- Endless track for one side of a 460 g indoor robot; 100,000 a year.
- Two wheels on fixed centres, 70 mm apart and 18 mm above the floor. Nothing adjusts the tension.
- Both rims: radius 13.5, with a raised middle 21.6 wide at radius 14.6.
- Driving wheel: nine pockets, 2.6 wide at their floor (radius 11.6) and 4.4 at radius 15.2. They run from 4.5 inside the track's centre plane to the wheel's outer end.
- Rear wheel: a central groove 9 wide, floor at radius 12.9.
- A support wheel between them bears on the inner face, 4.7 to 10.8 outside the centre plane.
- Free width: 15.0 to each side.
- The drive gives 2.3 N at the track, 5.8 N when stalled. Bending the track may take a quarter of the 2.3 N.
- It must grip smooth floors and turn on the spot, at 5 to 35 °C.

With fixed centres, the track itself must supply the tension. I press it in silicone of 50 Shore A as an oval, 0.6 mm short of each axle and 0.15 mm inside the rims. Stretched on, it is 1.4% longer and pulls about 1.7 N.

The lugs must meet the nine pockets all the way round. A path of 236.9 mm divided by 22 lugs gives a pitch of 10.77 mm, which matches the pockets at a pitch radius of 15.4 mm. Each lug is 8 mm wide, to run in the 9 mm groove, and 1.3 mm high with sloping sides.

Bending costs drive force, so the band is only 1.85 mm thick over the wheels' raised middle. That channel also guides it sideways. Drag is estimated at up to 0.5 N and must be tested.

Outside, 32 ribs stand 1.7 mm high and reach the floor at radius 18. The soft rubber lets the moulding strip off its core over the lugs.

The model, in build123d:

```python
"""Track."""

import math
from functools import cache
from build123d import *

DRAFT = 0.75
AXLE_Y = 35
TRACK_W = 28.6
BAND_W = 24.4
WHEEL_R, EDGE_R, BAND_R, TREAD_R = 13.5, 15.2, 16.3, 18
POCKETS, LUGS, RIBS = 9, 22, 32
SEAT_R, SEAT_W, SEAT_RAMP = 14.6, 21.6, 0.6  # the wheels' raised middle, which runs in a channel that keeps the band 1.85 thin
TRACK_SHORT, TRACK_GRIP = 0.6, 0.15  # the track is moulded so much short of each axle, and so much inside the wheels' rims: fitted, it is stretched 1.4% and pulls 1.7 N
LUG_PITCH = 4 * AXLE_Y / (LUGS - POCKETS)  # as fitted
PITCH_R = POCKETS * LUG_PITCH / (2 * math.pi)  # lies in the middle of the band
TRACK_Y = AXLE_Y - TRACK_SHORT
TRACK_L = 2 * math.pi * PITCH_R + 4 * TRACK_Y
POCKET_PHASE = 24
LUG_W = 8
LUG_H = 1.3
ADD = Mode.ADD
KEEP = Mode.INTERSECT
DOWN = (0, 0, -1)
LEFT = (1, 0, 0)
BACK = (0, 1, 0)


def prism(plane, corners, amount, taper=0, mode=ADD):
    """A polygon, extruded from its plane."""
    area = sum(a[0] * b[1] - a[1] * b[0] for a, b in zip(corners, [*corners[1:], corners[0]]))
    with BuildSketch(plane) as outline:
        Polygon(*(corners if area > 0 else corners[::-1]), align=None)
    extrude(outline.sketch, amount, taper=taper, mode=mode)


def pad(at, way, across, size, length, taper=DRAFT, radius=0, mode=ADD):
    """A rectangular rib or pocket that narrows by its taper on its way; size is measured across."""
    with BuildSketch(Plane(at, x_dir=across, z_dir=way)) as outline:
        RectangleRounded(*size, radius) if radius else Rectangle(*size)
    extrude(outline.sketch, length, taper=taper, mode=mode)


def mirrored(half):
    """A symmetric outline from its corners on the plus side."""
    return [*half, *[(-u, v) for u, v in reversed(half)]]


def on_track(s):
    """The place s along the track's pitch line, from the front of the drive wheel over the top to the rear: on the wheels' line of centres, with z outward."""
    bend = math.pi * PITCH_R
    half, s = divmod((s + bend / 2) % TRACK_L, TRACK_L / 2)
    return Rot(180 * half, 0, 0) * Pos(0, -TRACK_Y + max(s - bend, 0), 0) * Rot(180 - math.degrees(min(s, bend) / PITCH_R), 0, 0)


def band_section():
    """The track's band, cut across over a wheel's axle."""
    edge, seat = WHEEL_R - TRACK_GRIP, SEAT_R - TRACK_GRIP
    with BuildSketch(Plane.XZ) as section:
        Polygon(*mirrored([(SEAT_W / 2 + 0.1, seat), (SEAT_W / 2 + SEAT_RAMP + 0.1, edge), (TRACK_W / 2, edge), (TRACK_W / 2, EDGE_R - 0.4), (BAND_W / 2 + 0.6, EDGE_R), (BAND_W / 2, BAND_R)]), align=None)
    return section.sketch


def tread():
    """The track's ribs and lugs, each at its place along the pitch line."""
    first = -math.radians(POCKET_PHASE) * PITCH_R
    with BuildPart() as rib:
        prism(Plane.XY.offset(BAND_R - 0.7), mirrored([(11.3, 1.6), (11.3, -2.8), (10.2, -2.8), (8.6, -1.4)]), TREAD_R - BAND_R + 0.7, 8)
        prism(Plane.XZ.offset(-5), mirrored([(12, BAND_R - 1), (12, BAND_R + 0.4), (7, TREAD_R)]), 10, mode=KEEP)
    with BuildPart() as lug:
        pad((0, 0, SEAT_R - TRACK_GRIP + 0.3), DOWN, LEFT, (LUG_W, 3.2), LUG_H + 0.3, 15)
    return [part.moved(on_track(first + k * TRACK_L / count)) for part, count in ((rib.part, RIBS), (lug.part, LUGS)) for k in range(count)]


@cache
def make_track():
    """As it is moulded: an oval of 50 Shore A that is a little short for its wheels, and thin enough to roll round them with 0.5 N of the 2.3 N that its motor gives."""
    with BuildPart() as half:
        start = band_section().moved(Pos(0, -TRACK_Y, 0))
        extrude(start, 2 * TRACK_Y, BACK)
        revolve(start, Axis((0, -TRACK_Y, 0), LEFT), 180)
    with BuildPart() as track:
        add([half.part, half.part.moved(Rot(180, 0, 0))])
        add(tread())
    return track.part


result = make_track()
```
